Needed: the box of a drawer that carries four electrical modules in a training bench. 200 a year, indoors.

Datum: centre of the floor's underside; y points to the rear.
- Opening: 1,094 mm wide. The ball slides need 12.7 to 13.5 mm a side and take M4 screws at z 55, y −106.7, 13.3 and 128.3.
- Modules: a row 1,065 wide with its gaps, 285 deep, up to 250 N in all. Only their faces, above z 96, are that wide; the cases below stand 3 mm in at each side. The slides' screws go in from inside the tray, with heads 2.2 mm high. At assembly the modules go in from the rear, and their cables leave there.
- A front panel is spot-welded to the front wall. Its two recessed pulls, 104 × 34, sit at x ±300, z 66 and reach 12.8 mm behind the panel's sheet.
- Rear wall: M4 clinch studs (4 mm holes) for cable clips and earth at z 16, x −264.5, −240, −190.5, −150.5, 482.5 and 512.5.

The slides set the width: 1,094 less 13.2 a side gives 1,067.6. Inside 1.2 mm walls that leaves 1,065.2 for the 1,065 row. Lower down, the cases stand 3.1 mm from the side walls, so the slide screws' heads clear them by 0.9. DC01 sheet, laser-cut and folded, does this in one piece, and it is coated after the front is welded on.

The depth is 307, so the modules can stand back from the pulls, which reach 11.6 mm into the tray. Each pull passes through a 112 × 42 window in the front wall.

Front and side walls are 115 high. The rear wall is cut down to 70, so modules go in over it and cables pass above it. It is still stiff enough: as a plain strip carrying half of 250 N over the full width, it sags about 0.3 mm. The long walls lap the ends at relieved corners.

The part in FreeCAD (millimetres):

```python
"""Drawer tray."""

import FreeCAD as App
import Part
from FreeCAD import Vector
import math

RIGHT = Vector(1, 0, 0)
FRONT = Vector(0, -1, 0)
SIDES = (-1, 1)
CLEAR = {2.5: 2.9, 3: 3.4, 4: 4.5, 5: 5.5, 6: 6.6, 10: 10.5}
BAR = 35
INNER_W = 1094  # between the legs
LEG_Y = (-312.5, 345)
SHEET = 1.2
FRONT_D = 15
FRONT_Z = 611
FRONT_Y = LEG_Y[0] - BAR / 2 - 1 - FRONT_D
PULL_X, PULL_W, PULL_H = 300, 104, 34  # the pulls' bodies
SLIDE_T = 12.7
SLIDE_Z = 600
SLIDE_ROOM = SLIDE_T + 0.5  # the slides' sprung fixing tabs take a side space of 12.7 to 13.5
SLIDE_Y = LEG_Y[0] - BAR / 2 + 2
SLIDE_MOVING = (30, 150, 265)
TRAY_W, TRAY_D, TRAY_H, TRAY_Z = INNER_W - 2 * SLIDE_ROOM, 307, 115, 545
TRAY_Y = FRONT_Y + SHEET + TRAY_D / 2
TRAY_REAR_H = 70
TRAY_STUD_Z = 16
TRAY_EARTH_X = -240
MODULE_X = {"Inverter": -383.5, "PLC": -84.5, "Button": 214.5, "Power": 448.5}
STUD_HOLE = 4
GLAND_AT, LINK_Y = (50, 90), 120
THICK_D = 10.5
LINK_D = 8
SIGNAL_D = 4
CONNECTORS = {  # panel thread, angle from the first key to the second, cable, and where on which face. No plug enters another kind's socket
    "Inverter link": (20, 60, LINK_D, {"Power": (-16, LINK_Y), "Inverter": (126, LINK_Y)}),
    "Button link": (20, 90, LINK_D, {"Power": (-56, LINK_Y), "Button": (126, LINK_Y)}),
    "PLC link": (20, 120, LINK_D, {"Button": (-126, LINK_Y), "PLC": (100, LINK_Y)}),
    "Output": (20, 150, LINK_D, {"Inverter": (105, 65)}),
    "Harness": (30, 60, THICK_D, {"PLC": (-120, 30)}),
    "Serial": (16, 60, SIGNAL_D, {"PLC": (-80, LINK_Y)}),
    "Dump": (16, 105, SIGNAL_D, {"Power": (20, LINK_Y)}),
    "Interlock": (16, 150, SIGNAL_D, {"Power": (64, LINK_Y + 4)})}
DRAWER_CABLES = {"Mains": ("Power", GLAND_AT, THICK_D),  # those that leave the drawer: module, place on its face, diameter
                 **{use: (name, at, CONNECTORS[use][2]) for use in ("Output", "Harness", "Serial", "Dump") for name, at in CONNECTORS[use][3].items()}}
CLIP_REACH = 14


def block(xs, ys, zs):
    """A box between two values of x, y and z; one number is a size about the middle."""
    spans = [sorted(v) if isinstance(v, tuple) else (-v / 2, v / 2) for v in (xs, ys, zs)]
    return Part.makeBox(*(b - a for a, b in spans), Vector(*(a for a, b in spans)))


def bore(d, start, axis, depth):
    """The tool for a round hole with a flat floor."""
    return Part.makeCylinder(d / 2, depth, Vector(*start), axis)


def bent(w, h, t):
    """Section on XZ of a sheet with both ends bent up at an inner radius of one thickness."""
    a, b, c = w / 2, w / 2 - t, w / 2 - 2 * t  # outside, inside, centre of the bend
    r = 2 * t
    k = math.sqrt(0.5)

    def line(p, q):
        return Part.LineSegment(Vector(p[0], 0, p[1]), Vector(q[0], 0, q[1])).toShape()

    def arc(p, m, q):
        return Part.Arc(*(Vector(x, 0, z) for x, z in (p, m, q))).toShape()

    return Part.Face(Part.Wire([
        line((-a, h), (-a, r)),
        arc((-a, r), (-c - r * k, r - r * k), (-c, 0)),
        line((-c, 0), (c, 0)),
        arc((c, 0), (c + r * k, r - r * k), (a, r)),
        line((a, r), (a, h)),
        line((a, h), (b, h)),
        line((b, h), (b, r)),
        arc((b, r), (c + t * k, r - t * k), (c, t)),
        line((c, t), (-c, t)),
        arc((-c, t), (-c - t * k, r - t * k), (-b, r)),
        line((-b, r), (-b, h)),
        line((-b, h), (-a, h))]))


def folded(w, h, t, span):
    """The bent section extruded along y, about the middle."""
    section = bent(w, h, t).translated(Vector(0, -span / 2, 0))
    return section.extrude(Vector(0, span, 0))


def pan(w, d, t, end_h, side_h):
    """A tray on z = 0 with relieved corners; its long sides lap the ends."""
    relief = 3 * t
    ends = folded(w, end_h, t, d - 2 * relief)
    sides = folded(d, side_h, t, w - 2 * relief).rotated(Vector(0, 0, 0), Vector(0, 0, 1), 90)
    walls = []
    for s in SIDES:
        walls.append(block(w, (s * d / 2, s * (d / 2 - t)), (relief, side_h)))
        walls.append(block((s * w / 2, s * (w / 2 - t)), d - 2 * t - 0.5, (relief + t, end_h)))
    return ends.multiFuse([sides, *walls]).removeSplitter()


CLIP_STUDS = [MODULE_X[name] + x + CLIP_REACH for name, (x, _), _ in DRAWER_CABLES.values()]

tray = pan(TRAY_W, TRAY_D, SHEET, TRAY_H, TRAY_H)
cuts = []
for s in SIDES:
    pull = block(PULL_W + 8, 10, PULL_H + 8)
    cuts.append(pull.translated(Vector(s * PULL_X, -TRAY_D / 2, FRONT_Z - TRAY_Z)))
for y in SLIDE_MOVING:
    cuts.append(bore(CLEAR[4], (-TRAY_W, SLIDE_Y + y - TRAY_Y, SLIDE_Z - TRAY_Z), RIGHT, 2 * TRAY_W))
cuts.append(block(TRAY_W, (TRAY_D / 2 - SHEET, TRAY_D / 2), (TRAY_REAR_H, TRAY_H)))  # the cables pass well above this edge
for x in (TRAY_EARTH_X, *CLIP_STUDS):
    cuts.append(bore(STUD_HOLE, (x, TRAY_D / 2, TRAY_STUD_Z), FRONT, SHEET))

result = tray.cut(cuts).removeSplitter()
Part.show(result)
```
